This part is the upper shell of a toy robot's left foot, which a crank swings so that the robot seems to stride. Distances are in mm, x outward from the robot's middle.

A crank pin of 2 diameter circles at 5.5 radius about an axle and carries the foot. Its collar ends at x 20.5, and its flattened end starts at x 36.1; the foot lies between them. A fixed rod of 1.6 diameter, 25 behind the axle and 2.3 above it, guides the heel. It ends at x 24. The floor lies 9 below the axle; at the bottom of its turn the foot tips toe down, bears on the floor and lifts the robot there by about 0.9.

A separate sole closes the foot from below. Its top face lies 3.3 under the pin; it is 15.2 wide and 41.1 long between upturned ends, the front one 4.85 ahead of the pin. Its long edges have notches 3.2 long, centred 5 and 28 behind the pin.

The stalled motor puts 3 N on the pin. Indoor use, 30,000 a year.

The foot is a light closed box, so its upper half is a tray drawn in 0.22 tinplate, trimmed and then pierced. It is 15.2 wide, which leaves about 0.2 of play to the pin's collar and to its flattened end. Its length of 40.6 leaves 0.25 to each upturned end of the sole.

The pin passes through both walls in 2.15 holes, pierced in line, so the foot can't twist on it.

The heel must slide as the pin circles. The distance from pin to rod changes by 5.5 either way, so the rod needs 11 + 1.6 = 12.6 of slot. The slot is 13.9 long, which leaves 0.65 at each end, and 1.9 wide. It is cut only in the inner wall, because the rod ends just inside it; the outer wall has only the pin's hole.

Four tabs of 2.8 on the long edges pass the sole's notches and fold under it. The toe has a large radius of 5.6, the heel 1.6.

The model, in CadQuery:

```python
"""Foot left. Its z points outward like the brief's x, from the middle of the foot's width at x 28.3."""

import cadquery as cq

TIN = 0.22  # tinplate of all covers
TAB_W = 2.8
TAB_TIP = 2.0  # the end that is folded over
DISC_D = 18
AXLE = (-11.9, DISC_D / 2)  # y, z
THROW = 5.5
PIN_HOLE = 2.15
FOOT_W = 15.2
TOE, HEEL, FOOT_TOP, FOOT_RIM = 4.6, 36, 8, 3.3  # from the crank pin
TOE_R, HEEL_R, FOOT_EDGE_R = 5.6, 1.6, 1
FOOT_TABS = (5, 28)
HEEL_ROD = (13.1, 11.3)
HEEL_SLOT_W, HEEL_SLOT_UP = 1.9, HEEL_ROD[1] - AXLE[1]


def foot_form(by):
    """Crank pin on the z axis, heel toward x, top toward y."""
    return (
        cq.Workplane("XY")
        .polyline([(by - TOE, -FOOT_RIM), (HEEL - by, -FOOT_RIM), (HEEL - by, FOOT_TOP - by), (by - TOE, FOOT_TOP - by)])
        .close()
        .extrude(FOOT_W / 2 - by, both=True)
        .edges("|Z and >Y and <X")
        .fillet(TOE_R - by)
        .edges("|Z and >Y and >X")
        .fillet(HEEL_R - by)
        .faces("|Z")
        .edges("not <Y")
        .fillet(FOOT_EDGE_R - by)
    )


HEEL_SLOT = (HEEL_ROD[0] - AXLE[0], 2 * THROW + HEEL_SLOT_W + 1)  # middle, length


def foot_tab(x):
    """A round-ended tab that leaves the rim at the +z side and is folded inward."""
    side = FOOT_W / 2
    bend_y, bend_z = -FOOT_RIM - TIN / 2, side - 1.5 * TIN  # centre of the bend
    tip = bend_z - TAB_TIP
    return (
        cq.Workplane("YZ", origin=(x, 0, 0))
        .moveTo(-FOOT_RIM, side)
        .lineTo(bend_y, side)
        .tangentArcPoint((bend_y - 1.5 * TIN, bend_z), relative=False)
        .lineTo(bend_y - 1.5 * TIN, tip)
        .lineTo(bend_y - TIN / 2, tip)
        .lineTo(bend_y - TIN / 2, bend_z)
        .tangentArcPoint((bend_y, side - TIN), relative=False)
        .lineTo(-FOOT_RIM, side - TIN)
        .close()
        .extrude(TAB_W / 2, both=True)
        .faces("<Z")
        .edges("|Y")
        .fillet(0.45 * TAB_W)
    )


foot = (
    foot_form(0)
    .cut(foot_form(TIN))
    .cut(cq.Workplane("XY").circle(PIN_HOLE / 2).extrude(FOOT_W / 2 + 1, both=True))
    .cut(cq.Workplane("XY").center(HEEL_SLOT[0], HEEL_SLOT_UP).slot2D(HEEL_SLOT[1], HEEL_SLOT_W).extrude(-FOOT_W))
)

for x in FOOT_TABS:
    tab = foot_tab(x)
    foot = foot.union(tab).union(tab.mirror("XY"))

result = foot
```
